Three of these carry the 10 kV terminals through the earthed cover of an oil-filled outdoor transformer; 1,200 a year. Heights count from the insulator's seat, a rubber ring of 100 mm bore and 120 mm outside.

- **Cover:** 74 mm hole, 5 to 10 mm below the seat, oil beneath.
- **Clamp:** two open plates with a 90 mm gap slide in sideways and press the foot down. Their studs end 55 mm up.
- **Stud:** 12 mm, entering from below. Its collar, 25 mm across and 18 mm over two flats, bears upward through a cushion at 175 mm and must not turn.
- **Cap:** 69 mm across, its outer edges rounded to a 2 mm radius. It squeezes an 11 x 42 x 20 mm rubber ring to 16.4 mm round the stud, and its rim, 61 mm inside, hangs round the porcelain to 6 mm below the face that presses the rubber.
- **Insulation:** 28 kV test, 75 kV impulse, 120 mm of air to earth. Neighbours stand 200 mm apart. The nearest earthed metal is a 44 mm valve disc with a 1 mm chamfer round its top, 135 mm from axis to axis, its top at 108 mm, or 112 mm when lifted.

The valve disc sets the height. With the porcelain 206 mm tall, the cap keeps about 123 mm of air to the shut disc and just over 120 mm when it lifts. That takes the cap's rounded rim and the disc's chamfer: sharp edges would leave 119 mm. Scatter in the porcelain can use that up, so each unit is to be gauged.

Glazed porcelain stands rain and hot oil. It is turned from an extruded blank, and the 120 mm flange is ground flat underneath after firing, because the rubber seals there.

Two 149 mm sheds lengthen the surface path. Their undersides fall about 3.5 mm toward the rim, so water drips off before it reaches the body. The lower shed starts about 90 mm up, which leaves the clamp plates room to slide in.

A 70 mm tail passes the cover with 2 mm all round, then tapers to 54 mm in the oil. The 30 mm bore lets the collar through to a pocket with two flats, 19.5 mm apart, which stop it turning. At the top, a conical seat narrows from 50 to 42 mm over 15 mm and wedges the rubber on to the stud.

CAD program (CadQuery, mm):

```python
"""HV insulator. Stands on the underside of its flange; the tail reaches into the oil, which fills the bore."""

import cadquery as cq

BRAZE_PLAY = 0.1
STUD_D = 12
STUD_BORE = 14
COLLAR = (STUD_D + BRAZE_PLAY, 25, 10)
KEY_FLATS, KEY_DEPTH, KEY_PLAY = 18, 8, 1.5  # the collar's flats lie in a pocket of the porcelain, so that a spanner can't turn the stud
HV_FLANGE_D, HV_FLANGE_H = 120, 21  # its underside is ground flat after firing
HV_BODY_D, HV_NECK_D, HV_H = 86, 58, 206
SHED_D, SHED_EDGE, SHED_Z = 149, 13, (96, 166)
SHED_RISE, SHED_CROWN = (17, 23), 2.5  # slope and bulge of the sheds' tops
SHED_EDGE_R, SHED_CROWN_R, SHED_ROOT_R = 10, 60, 12
SHED_DRIP, SHED_DRIP_R, SHED_THROAT_R = 6, 5.5, 6  # the hollow undersides shed the rain
GLAZE_R = 1.5  # on the flange's corners and the outer edge of the top
HV_TAIL_D, HV_SPIGOT_L = 70, 15  # where the porcelain passes through the cover
HV_TAIL_TIP, HV_TAIL_L, HV_TAIL_R = 54, 65, 5  # its end in the oil
HV_BORE, HV_STEP = 30, 175  # its bore, up to the collar's seat
HV_SEAL = (11, 42, 20)
HV_RECESS_D, HV_RECESS = 50, 15  # mouth and depth of the conical seat for the rubber round the stud


def round_corners(sketch, radius, *points):
    """Fillet the corners of a sketch that lie at these points."""
    for x, y in points:
        sketch.reset().vertices(cq.selectors.NearestToPointSelector((x, y, 0))).fillet(radius)
    sketch.reset()


body, neck = HV_BODY_D / 2, HV_NECK_D / 2
sheds = [[(body, z - SHED_EDGE / 2 + SHED_DRIP), (SHED_D / 2, z - SHED_EDGE / 2), (SHED_D / 2, z + SHED_EDGE / 2),
          ((SHED_D / 2 + above) / 2, z + (SHED_EDGE + rise) / 2 + SHED_CROWN), (above, z + SHED_EDGE / 2 + rise)]
         for z, rise, above in zip(SHED_Z, SHED_RISE, (body, neck))]
flange = [(HV_FLANGE_D / 2, 0), (HV_FLANGE_D / 2, HV_FLANGE_H), (body, HV_FLANGE_H)]

section = cq.Sketch().polygon([
    (0, -HV_TAIL_L), (HV_TAIL_TIP / 2, -HV_TAIL_L), (HV_TAIL_D / 2, -HV_SPIGOT_L), (HV_TAIL_D / 2, 0),
    *flange, *sheds[0], *sheds[1], (neck, HV_H), (0, HV_H), (0, -HV_TAIL_L),
])
for under, drip, edge, crown, root in sheds:
    round_corners(section, SHED_DRIP_R, drip)
    round_corners(section, SHED_EDGE_R, edge)
    round_corners(section, SHED_CROWN_R, crown)
    round_corners(section, SHED_THROAT_R, under)
    round_corners(section, SHED_ROOT_R, root)
round_corners(section, HV_TAIL_R, (HV_TAIL_TIP / 2, -HV_TAIL_L))
round_corners(section, GLAZE_R, *flange, (neck, HV_H))

bore = (
    cq.Workplane("XY", origin=(0, 0, -HV_TAIL_L))
    .circle(HV_BORE / 2)
    .extrude(HV_TAIL_L + HV_STEP - KEY_DEPTH)
)
stud_bore = cq.Workplane("XY").circle(STUD_BORE / 2).extrude(HV_H)
recess = cq.Solid.makeCone(HV_SEAL[1] / 2, HV_RECESS_D / 2, HV_RECESS, cq.Vector(0, 0, HV_H - HV_RECESS))

# the pocket for the terminal's collar with its two flats
seat = cq.Workplane("XY", origin=(0, 0, HV_STEP))
pocket = (
    seat.circle((COLLAR[1] + KEY_PLAY) / 2)
    .extrude(-KEY_DEPTH)
    .intersect(seat.rect(2 * COLLAR[1], KEY_FLATS + KEY_PLAY).extrude(-KEY_DEPTH))
    .edges("|Z and (>Y or <Y)")
    .fillet(KEY_PLAY)
)

insulator = (
    cq.Workplane("XZ")
    .placeSketch(section)
    .revolve(360, (0, 0, 0), (0, 1, 0))
    .cut(bore)
    .cut(stud_bore)
    .cut(cq.Workplane(obj=recess))
    .cut(pocket)
)

result = insulator
```
